Two steady bars press down on a pair of cartons while a robot carries them, and each bar needs a soft grip on either carton. The bar is aluminium, 400 × 60 mm, and its air cylinder pushes with 754 N. Three screw heads of 18 mm diameter lie flush in its underside, in the middle and 85 mm to each side, and must stay accessible. The cartons stand side by side, each 270 mm wide, with their joint under the bar's middle. Their heights can differ by 2 or 3 mm. In a fast swing each grip may have to hold 100 N sideways without marking the board. Under pressure the grip should give by about 3 mm. There are four grips in a gripper, or 1,600 a year.

Cartons of unequal height would leave one of them loose under a rigid bar, so the grip is a block of foam rubber, 12 mm thick, that presses down to about 9 mm. The taller carton sinks in further and the lower one is still pressed.

Each block measures 100 × 56 mm. Half the bar's force, 377 N, spreads over 5,600 mm² at 0.07 MPa, gentle enough for carton board. On cartons of equal height, holding 100 N sideways asks for a friction coefficient of 0.27, which rubber on board should exceed. With heights 3 mm apart, the blocks give by about 4.5 and 1.5 mm, and the lower carton gets only about 190 N. It then needs 0.53, while rubber on dry board gives some 0.5 to 0.8, so there may be no margin. Before the foam is ordered, a sample pressed on the board with 190 N must hold 100 N sideways. If it slips, a rubber with more grip is needed. The taller carton bears the other 565 N or so, at 0.10 MPa. That is still gentle, as the flutes of common corrugated board crush only at some 0.2 MPa or more.

Centred 148 mm from the bar's middle, a block starts at 98 mm. That is 4 mm beyond the outer screw head and well onto its own carton. It ends 2 mm inside the bar's edges.

It is cut from sheet with a steel-rule die, with 8 mm corner radii so that no sharp corner peels, and glued on.

CAD program (FreeCAD, mm):

```python
"""Pad facing. Cellular rubber: it grips the board, and evens out the heights of the two cartons."""

import FreeCAD as App
import Part
from FreeCAD import Vector

wide, high, radius, thick = 100, 56, 8, 12

rubber = Part.makeBox(wide, high, thick, Vector(-wide / 2, -high / 2, 0))
upright = [e for e in rubber.Edges if e.BoundBox.ZLength > thick / 2]
rubber = rubber.makeFillet(radius, upright)

result = rubber
Part.show(result)
```
